- Holds the drive that turns a humanoid's head, above the torso's deck.
- Datum: centre of the drive's output face, which looks up; x right, y forward.
- Drive: flange facing up at z -11, cut square to 55 mm, with a 50 mm pilot, four M2.5 threads on a 57 mm circle and one 2.5 mm dowel on it, at x -14.3, y -24.7. Its body, 53 mm at most, hangs down to z -79.
- Deck: top at z -46, with a 57 mm hole for the drive and M4 clearance holes at x ±33, y ±14, screwed from below.
- The head and neck weigh about 1.4 kg; the drive's peak torque is 19 N m.
- One per robot, 30 a year, indoors.

The drive is longer than the space above the deck, so it has to hang through the deck's hole from something that stands astride it. That makes a bridge: a 6 mm top with two legs, milled from 6061.

The legs are 8 mm thick and 40 mm deep. Their inner faces are 58 mm apart, so the squared flange passes between them with 1.5 mm on each side and the drive goes in from below. The top bears on the flange and centres it on its pilot.

With the legs 66 mm apart, 19 N m pushes each one fore or aft with 19 / 0.066 = 290 N. Over 35 mm of leg this gives 10,000 N mm, across the leg's stiff way: 10,000 / (8 × 40²/6) = 5 MPa. Two M4 threads in the foot of each leg take the deck's screws.

The part in build123d (millimetres):

```python
"""Neck mount. A bridge on the deck; from the neck yaw output face."""

import math
from dataclasses import dataclass
from build123d import *

WAIST_Z = 1118  # waist output face
NECK_YAW_Z = 1484
METRIC = {2: (0.4, 2.4, 3.8, 4.4, 1.5), 2.5: (0.45, 2.9, 4.5, 5.2, 2), 3: (0.5, 3.4, 5.5, 6.2, 2.5), 4: (0.7, 4.5, 7, 7.6, 3),
          5: (0.8, 5.5, 8.5, 9.5, 4), 6: (1, 6.6, 10, 11, 5), 8: (1.25, 9, 13, 14.5, 6)}
PLAY = 0.1
SLIP = 0.03
BOARD_T = 1.6
SOCKET_H = 5.2
WAVE_WASHERS = {6: ("624", 12.6, 10, 0.2, 0.8, 15), 8: ("625", 15.6, 12.8, 0.2, 0.9, 20), 10: ("626", 18.6, 15.3, 0.25, 1, 25)}
BALL_BEARING_W = 5


@dataclass(frozen=True)
class Drive:
    """One size of joint module. z runs from the output face to the cap."""
    name: str  # the shells' size
    gear: str  # the gearing's size
    bearing: str  # the output bearing's size
    od: float  # ring gear and motor housing
    race_d: float  # output bearing
    out_d: float  # output flange: the crossed roller bearing's inner ring
    out_l: float
    ring_z: float  # front of the bearing's outer ring
    out: tuple  # screw circles are (thread, circle, count)
    dowel: tuple  # diameter, length
    flange_d: float
    flange_t: float  # the flange, and the link's ring in front of it
    mount: tuple
    pin: tuple  # the flange's dowel: diameter, length, angle
    body_d: float  # gear housing, outside and inside
    body_bore: float
    tie: tuple
    tie_z: float  # where the tie screws' heads bear
    tie_l: float
    planetary: bool
    ratio: int
    cup: float  # from the gearing's output face to the ring gear's seat
    gear_w: float
    pitch_d: float
    boss_d: float
    boss_bore: float
    boss: tuple
    hub_d: float
    hub_l: float
    shaft_d: float
    journal: float
    motor: tuple  # outside, stack, over the windings, inside, air gap, rotor bore, bare rim
    leads: tuple  # the phase pins' diameter and pitch
    rating: tuple  # of the motor: N m all day, N m peak, rpm, volts
    limit: tuple  # of the gearing: N m rated, N m peak
    well: float  # how far the brake is sunk into the rotor
    brake: tuple  # diameter, length, N m at which it slips
    shell_bore: float
    board_screws: int
    cap: tuple
    hood: str  # of its plug
    grams: tuple  # output bearing, gearing, stator, rotor, brake
    flats: float = 0  # across the flange, where it is cut square

    wide = property(lambda s: s.race_d > s.od)  # a wide bearing is screwed to the link, through the flange
    housing = property(lambda s: s.bearing if s.wide else s.name)
    shim = property(lambda s: s.bearing if s.planetary else s.gear)
    face = property(lambda s: s.out_l - 3)  # the flange's face, which a link bears on
    front = property(lambda s: s.face - s.flange_t)  # the front of that link's ring
    back = property(lambda s: s.face + s.flange_t)  # the flange's back
    seat = property(lambda s: s.out_l + s.cup)
    gear_end = property(lambda s: s.seat + s.gear_w)
    input_z = property(lambda s: s.seat - 4 * s.planetary)  # the front of the gearing's input
    shaft_bore = property(lambda s: round(max(SPINDLE_HOLE, s.shaft_d - 3.4), 1))
    bearing_z = property(lambda s: s.gear_end + s.hub_l + 1.7)  # front rotor bearing
    coil_z = property(lambda s: s.gear_end + 4.5)
    stack_z = property(lambda s: s.coil_z + (s.motor[2] - s.motor[1]) / 2)
    shield_z = property(lambda s: s.coil_z + s.motor[2] + 1)
    hub_z = property(lambda s: s.bearing_z + BALL_BEARING_W + 1.7)  # the rotor's hub, and its bore
    hub_bore = property(lambda s: s.journal + 2)
    well_d = property(lambda s: s.brake[0] + PLAY if s.brake[0] else SENSOR_ROOM)  # centres the brake
    floor = property(lambda s: s.shield_z + FLOOR_T - s.well)  # the brake's seat
    rear_z = property(lambda s: s.floor - LIP_T - WAVE_WASHERS[s.journal][4] - BALL_BEARING_W)  # rear rotor bearing
    magnet_z = property(lambda s: s.floor + s.brake[1] + 0.5)
    board_z = property(lambda s: s.magnet_z + 3.5)
    board_d = property(lambda s: s.shell_bore - 1)
    board = property(lambda s: (2, s.board_d - 6.5, s.board_screws))
    cap_z = property(lambda s: s.board_z + BOARD_T + SOCKET_H + 0.7)
    length = property(lambda s: s.cap_z + 2)
    lead_r = property(lambda s: (s.motor[0] / 2 - s.motor[6] + s.motor[3] / 2) / 2)  # where the row of leads rises
    efficiency = property(lambda s: 0.92 if s.planetary else 0.7)
    rated = property(lambda s: int(min(s.limit[0], s.rating[0] * s.ratio * s.efficiency)))
    peak = property(lambda s: int(min(s.limit[1], s.rating[1] * s.ratio * s.efficiency)))
    speed = property(lambda s: s.rating[2] * 6 // s.ratio)


MINI = Drive("Mini", "Mini", "Mini", od=50, race_d=50, out_d=30, out_l=14, ring_z=5, out=(3, 22, 4), dowel=(3, 8), flange_d=63, flange_t=6, mount=(2.5, 57, 4), pin=(2.5, 6, 30),
             body_d=53, body_bore=39, tie=(3, 44, 6), tie_z=5, tie_l=40, planetary=False, ratio=100, cup=18.5, gear_w=6, pitch_d=35.6, boss_d=23, boss_bore=11, boss=(3, 17, 6),
             hub_d=14.6, hub_l=2.5, shaft_d=6, journal=6, motor=(40, 8, 15.2, 25.5, 0.4, 17, 1.5), leads=(1.6, 5.08), rating=(0.1, 0.28, 5000, 24), limit=(7.8, 28),
             well=-2.6, brake=(0, 0, 0), shell_bore=41.6, board_screws=2, cap=(2, 45.8, 4), hood="Angled", grams=(110, 90, 61, 22, 0), flats=55)
FLOOR_T = 3.5
LIP_T = 1.2
SPINDLE_HOLE = 3.6
SENSOR_ROOM = 24
DECK_H = 310
DECK_T = 10
NECK_LEG = (29, 37)
NECK_SCREWS = [(x * sum(NECK_LEG) / 2, y) for x in (-1, 1) for y in (-14, 14)]
MINI_RING_D = 64


def outline(*corners):
    """A face through corners (u, v) or (u, v, radius)."""
    points, ends, edges = [Vector(c[0], c[1]) for c in corners], [], []
    for k, corner in enumerate(corners):
        here = points[k]
        back, on = (points[k - 1] - here).normalized(), (points[(k + 1) % len(points)] - here).normalized()
        radius, half = corner[2] if len(corner) > 2 else 0, math.acos(max(-1, min(1, back.dot(on)))) / 2
        run = radius / math.tan(half)
        ends.append((here + back * run, here + (back + on).normalized() * (radius / math.sin(half) - radius), here + on * run))
    for k, (start, middle, end) in enumerate(ends):
        if (end - start).length > 1e-6:
            edges.append(Edge.make_three_point_arc(start, middle, end))
        if (ends[(k + 1) % len(ends)][0] - end).length > 1e-6:
            edges.append(Edge.make_line(end, ends[(k + 1) % len(ends)][0]))
    return Face(Wire(edges))


def belt(*wheels):
    """A face whose edge runs anticlockwise round wheels (u, v, radius): a negative radius is a hollow, 0 a corner."""
    runs, edges = [], []
    for (u0, v0, r0), (u1, v1, r1) in zip(wheels, wheels[1:] + wheels[:1]):
        angle = math.atan2(v1 - v0, u1 - u0) - math.acos((r0 - r1) / math.hypot(u1 - u0, v1 - v0))
        runs.append((angle, Vector(u0 + r0 * math.cos(angle), v0 + r0 * math.sin(angle)), Vector(u1 + r1 * math.cos(angle), v1 + r1 * math.sin(angle))))
    for k, (u, v, r) in enumerate(wheels):
        (a, _, start), (b, end, onward) = runs[k - 1], runs[k]
        if (end - start).length > 1e-6:
            middle = a + math.copysign(((b - a) * math.copysign(1, r)) % math.tau, r) / 2
            edges.append(Edge.make_three_point_arc(start, (u + r * math.cos(middle), v + r * math.sin(middle)), end))
        edges.append(Edge.make_line(end, onward))
    return Face(Wire(edges))


def oblong(u0, u1, v0, v1, r=0):
    return outline((u0, v0, r), (u1, v0, r), (u1, v1, r), (u0, v1, r))


def along_z(sketch, z0, z1, mode=Mode.ADD):
    """Extrudes a sketch drawn in x and y."""
    extrude(Plane.XY.offset(z0) * sketch, z1 - z0, dir=(0, 0, 1), mode=mode)


CUT = Mode.SUBTRACT
UP, DOWN, FORE, AFT, RIGHT, LEFT = (Vector(v) for v in ((0, 0, 1), (0, 0, -1), (0, 1, 0), (0, -1, 0), (1, 0, 0), (-1, 0, 0)))


def facing(at, out, x=None):
    """A place whose z points along out: a screw's head, or a hole's mouth."""
    return Plane(origin=at, x_dir=x, z_dir=out).location


def ring_of(pattern, z, out=UP, start=None):
    """The places of a screw circle; it straddles the x axis unless it has a start."""
    _, circle, count = pattern
    angles = [math.radians(360 * k / count + (180 / count if start is None else start)) for k in range(count)]
    return [facing((circle / 2 * math.cos(a), circle / 2 * math.sin(a), z), out) for a in angles]


def bored(places, d, depth):
    with Locations(*places):
        Cylinder(d / 2, depth, align=(Align.CENTER, Align.CENTER, Align.MAX), mode=CUT)


def tapped(places, thread, depth, through=False):
    bored(places, thread, depth)
    if not through:
        bored(places, tap_drill(thread), depth + 2 * METRIC[thread][0])


def cleared(places, thread, depth, sunk=0):
    bored(places, METRIC[thread][1], depth)
    if sunk:
        bored(places, METRIC[thread][3], sunk)


def dowelled(places, d, depth, fit, through=False):
    """Reamed holes; the drill goes on past a blind one."""
    bored(places, d + fit, depth)
    if not through:
        bored(places, d - 0.2, depth + 0.5)


def tap_drill(thread):
    return 6.8 if thread == 8 else round(thread - METRIC[thread][0], 2)


def flange_pin(s, z, out=UP):
    return Rot(0, 0, s.pin[2]) * facing((s.mount[1] / 2, 0, z), out)


def on_flange(place, s, thick=None):
    """Pilot, dowel hole and screw holes of the link that carries the drive at place."""
    thick = thick or s.flange_t
    bored([place * Pos(0, 0, s.face)], s.od + PLAY, thick)
    dowelled([place * flange_pin(s, s.face)], s.pin[0], thick, SLIP, through=True)
    cleared([place * p for p in ring_of(s.mount, s.front, DOWN)], s.mount[0], s.flange_t)


def drive_at(at, cap, socket, side=1):
    at, cap, socket = (Vector(side * Vector(v).X, Vector(v).Y, Vector(v).Z) for v in (at, cap, socket))
    return facing(at, cap, socket)


NECK_YAW = (0, 0, 0), DOWN, AFT

low, (inside, outside) = WAIST_Z + DECK_H + DECK_T - NECK_YAW_Z, NECK_LEG
with BuildPart() as mount:
    along_z(belt((outside, -20, 0), (outside, 20, 0), (0, 0, MINI_RING_D / 2 + 1), (-outside, 20, 0), (-outside, -20, 0), (0, 0, MINI_RING_D / 2 + 1)), -MINI.face, -MINI.front)
    for side in (-1, 1):
        along_z(oblong(*sorted((side * inside, side * outside)), -20, 20), low, -MINI.face)
    on_flange(drive_at(*NECK_YAW), MINI)
    tapped([facing((x, y, low), DOWN) for x, y in NECK_SCREWS], 4, 8)

result = mount.part
```
